At the tail of a racing quadcopter, the battery plug, the radio receiver and its aerial need one holder, fitted from below to the top deck before the deck is lowered. It shares the place with a post 5 mm in diameter and 20 mm long that stands under the deck; from the post's axis, the deck ends 3.2 mm to the rear and has a lengthwise slot 3.65 mm to the left, running from 6 to 29.5 mm ahead; its sides are bowed, so that it is 3.4 mm wide at its middle and 3.2 mm wide at 14 mm ahead. The XT60 plug (15.6 x 16 x 8.1 mm, with grip grooves 2 mm wide and 0.8 mm deep in its broad faces, centred 3 mm from its front end) faces rearward, has two solder cups 4.4 mm in diameter at the front with the leads already on them, and is pulled or pushed with 50 N; the receiver is 11 x 11 mm on foam tape, and the aerial is a 62 mm crossbar on a 3.6 mm upright stem; 400 are needed a year, for use outdoors.

Pocket, sleeve and aerial eye make one small, uneven shape, which suits printing in PA12 powder without supports or tooling.

A sleeve with a 5.4 mm bore slides over the post and is 19.8 mm high, so the deck still seats on the post. The plug stands on edge 8.4 mm to the left, just clear of the sleeve, in a pocket with 0.2 mm of play. The pocket is open at the top, and the deck closes it.

Ribs in the plug's grooves take the pull: two of 1.6 x 16 mm carry 50 N at 1 MPa. A 3.6 mm front wall takes the push. The offset would turn the mount, so a 3 mm peg enters the deck slot 14 mm ahead of the post and carries 50 x 8.4 / 14 = 30 N.

Behind the post, a 3.4 mm eye grips the aerial's stem and holds the crossbar clear of the deck. The pocket's flat inner side takes the receiver.

The part in FreeCAD (millimetres):

```python
"""Tail mount. Slides over the tail standoff and pegs into a slot of the top plate, which shuts the battery plug in its pocket."""

import FreeCAD as App
import Part
from FreeCAD import Vector

CAP_HEAD_H = 3
PLATE_T = 2
STANDOFF_D = 5
STANDOFF_L = 20
BOTTOM_Z = CAP_HEAD_H
ARM_Z = BOTTOM_Z + PLATE_T
TOP_Z = ARM_Z + STANDOFF_L
TAIL_SLOT_PITCH = 7.3
XT60 = (15.6, 16, 8.1)
XT60_CUP = (4.4, 4.5)
XT60_GROOVE = (3, 2, 0.8)
MOUNT_D, MOUNT_PLAY, MOUNT_WALL, MOUNT_SIDE, MOUNT_FRONT, MOUNT_PEG, MOUNT_EDGE = 8, 0.2, 1.5, 2, 3.6, (3, 1.8), 0.4
MOUNT_BORE, MOUNT_H = STANDOFF_D + 2 * MOUNT_PLAY, STANDOFF_L - MOUNT_PLAY
PLUG_X, PLUG_Y = 8.4, -12
AERIAL_STEM = (3.6, 12)
AERIAL_GRIP = 0.2
AERIAL_Y = 6
EYE_Z = (9, 17)

width, length, height = XT60
pocket_w, pocket_h, shoulder = height + 2 * MOUNT_PLAY, width + 2 * MOUNT_PLAY, PLUG_Y - MOUNT_PLAY
groove_at, groove_w, groove_depth = XT60_GROOVE
eye_bore = AERIAL_STEM[0] - AERIAL_GRIP

block_h = pocket_h + MOUNT_WALL
block = Part.makeBox(PLUG_X + pocket_w / 2 + MOUNT_WALL - MOUNT_SIDE, MOUNT_FRONT - shoulder, block_h,
                     Vector(MOUNT_SIDE, shoulder - MOUNT_FRONT, -block_h))
block = block.makeFillet(1, [e for e in block.Edges if abs(e.BoundBox.ZLength - block_h) < 1e-3])
tube = Part.makeCylinder(MOUNT_D / 2, MOUNT_H, Vector(0, 0, -MOUNT_H))
eye = Part.makeCylinder(eye_bore / 2 + MOUNT_WALL, EYE_Z[1] - EYE_Z[0], Vector(0, AERIAL_Y, EYE_Z[0] - TOP_Z))
mount = block.fuse(tube).fuse(eye).removeSplitter()

# pocket with chamfered top edges
x0, x1 = PLUG_X - pocket_w / 2, PLUG_X + pocket_w / 2
profile = Part.makePolygon([Vector(x, shoulder, z) for x, z in (
    (x0, -pocket_h),
    (x1, -pocket_h),
    (x1, -MOUNT_EDGE),
    (x1 + MOUNT_EDGE, 0),
    (x0 - MOUNT_EDGE, 0),
    (x0, -MOUNT_EDGE),
    (x0, -pocket_h),
)])
pocket = Part.Face(profile).extrude(Vector(0, length, 0))
cup_w = XT60_CUP[0] + 2 * MOUNT_PLAY
pocket = pocket.fuse(Part.makeBox(cup_w, length, pocket_h, Vector(PLUG_X - cup_w / 2, shoulder - length / 2, -pocket_h)))
rib_w = groove_w - 2 * MOUNT_PLAY
for x in (x0, x1):  # ribs in the plug's grooves
    pocket = pocket.cut(Part.makeBox(2 * groove_depth, rib_w, pocket_h,
                                     Vector(x - groove_depth, PLUG_Y + groove_at - rib_w / 2, -pocket_h)))
mount = mount.cut(pocket)

peg = Part.makeCylinder(MOUNT_PEG[0] / 2, MOUNT_PEG[1], Vector(TAIL_SLOT_PITCH / 2, shoulder - MOUNT_FRONT / 2, 0))
peg = peg.makeChamfer(MOUNT_EDGE, [e for e in peg.Edges if e.BoundBox.ZMin > MOUNT_PEG[1] - 1e-3])
mount = mount.fuse(peg)

for y, z, bore in ((0, -MOUNT_H, MOUNT_BORE), (AERIAL_Y, EYE_Z[0] - TOP_Z, eye_bore)):
    mouth = Vector(0, y, z)
    sink_r = bore / 2 + MOUNT_EDGE
    mount = mount.cut(Part.makeCylinder(bore / 2, MOUNT_H, mouth))
    mount = mount.cut(Part.makeCone(sink_r, bore / 2, MOUNT_EDGE, mouth))
    # clear the way in below the countersink
    mount = mount.cut(Part.makeCylinder(sink_r, MOUNT_H, mouth - Vector(0, 0, MOUNT_H)))

result = mount.removeSplitter()
Part.show(result)
```
